A robot wrist carries an exchangeable gripper on two hard prongs, and this piece receives them. It decides where the hand sits, about 500 dockings a year, for years.

Datum: the inner face of the gripper's plastic floor is z = 0, and the line through the prongs is x = 0. The prongs are 6.35 mm across, at y = ±12.7, with up to 0.25 mm error in their pitch. They come up through the floor from z = -6 and end at z = 0. The floor has 10.6 mm holes round them.

Two M2.5 screws come up at (-2, ±21.6) and reach z = 4.1. A motor, 20 mm across, stands with its axis at x = -11.5. Room above the floor ends at x = 8, y = ±29.

The hand weighs 0.53 kg and holds 0.3 kg, 165 mm ahead of the wrist face. We build 100 a year.

Wear from docking decides the material, since the load is modest: the payload's 0.3 x 9.81 x 165 = 490 N mm, taken on 5.4 mm of hole, is 90 N shared by two prongs, and the hand's own weight adds to it. Phosphor bronze runs dry against hard steel, and at this number it is milled from bar.

The prongs end level with the floor, so a flat plate on top would never touch them. Two bosses, 10.5 mm across and 5.9 mm long, therefore reach down through the floor and surround them. One bar, 11 x 50 x 5 mm, joins the bosses and fixes their spacing in metal.

One hole is round, 6.4 mm, and locates the hand with 0.05 mm of play. The other is a slot, 6.9 mm long in the direction of the pitch and 6.4 mm wide. It takes the pitch error yet keeps the hand from turning. Both mouths have 0.5 mm chamfers.

The bar is scalloped at a radius of 11.2 mm to clear the motor by 0.2 mm. The M2.5 threads are cut straight into the bronze, with 4.1 mm of engagement.

The model, in CadQuery:

```python
"""Prong socket. Two bushes on one bar: the round one locates the hand on the arm, the slotted one clocks it.

The line through the prongs is at x = 9 here, not at x = 0 as in the brief; y and z are the brief's.
"""

import cadquery as cq

SCREW = 2.5
LEAD_IN = 0.3
PLAY = 0.1
FLOOR_T = 4.8
SPIGOT_H = 1.2
FLOOR_H = FLOOR_T + SPIGOT_H
BACK_ROW = 21.6  # the screws' distance from the middle, along y
SOCKET_SCREWS = [(7, sy * BACK_ROW) for sy in (-1, 1)]
BOSS_X = -3.5
BOSS_BORE = 22.4
PRONG_X = 9
PRONG_Y = 12.7
PRONG_HOLE = 6.4
PRONG_LEAD_IN = 0.5
PRONGS = [(PRONG_X, sy * PRONG_Y) for sy in (-1, 1)]
PRONG_SLOT = 6.9  # the far prong's hole takes 0.25 of error in the pitch each way
SOCKET_BAR, SOCKET_T, SOCKET_BOSS_D, SOCKET_BOSS_L = (11, 50, 2.5), 5, 10.5, FLOOR_H - PLAY


def socket_outline():
    """The prong socket's bar, scalloped for the motor."""
    width, length, corner = SOCKET_BAR
    return (
        cq.Sketch()
        .push([(PRONG_X, 0)])
        .rect(width, length)
        .reset()
        .vertices()
        .fillet(corner)
        .reset()
        .push([(BOSS_X, 0)])
        .circle(BOSS_BORE / 2, mode="s")
        .reset()
    )


near, far = PRONGS
bosses = cq.Workplane("XY").pushPoints(PRONGS).circle(SOCKET_BOSS_D / 2).extrude(-SOCKET_BOSS_L)
socket = (
    cq.Workplane("XY")
    .placeSketch(socket_outline())
    .extrude(SOCKET_T)
    .union(bosses)
    .faces("<Z")
    .edges()
    .chamfer(LEAD_IN)
)

round_hole = cq.Workplane("XY").center(*near).circle(PRONG_HOLE / 2).extrude(SOCKET_BOSS_L, both=True)
slot = cq.Workplane("XY").center(*far).slot2D(PRONG_SLOT, PRONG_HOLE, 90).extrude(SOCKET_BOSS_L, both=True)
socket = socket.cut(round_hole).cut(slot)

mouths = [edge for end in socket.faces("<Z").vals() for edge in end.innerWires()[0].Edges()]
socket = socket.newObject(mouths).chamfer(PRONG_LEAD_IN)

result = socket.faces(">Z").workplane(origin=(0, 0, 0)).pushPoints(SOCKET_SCREWS).hole(SCREW)
```
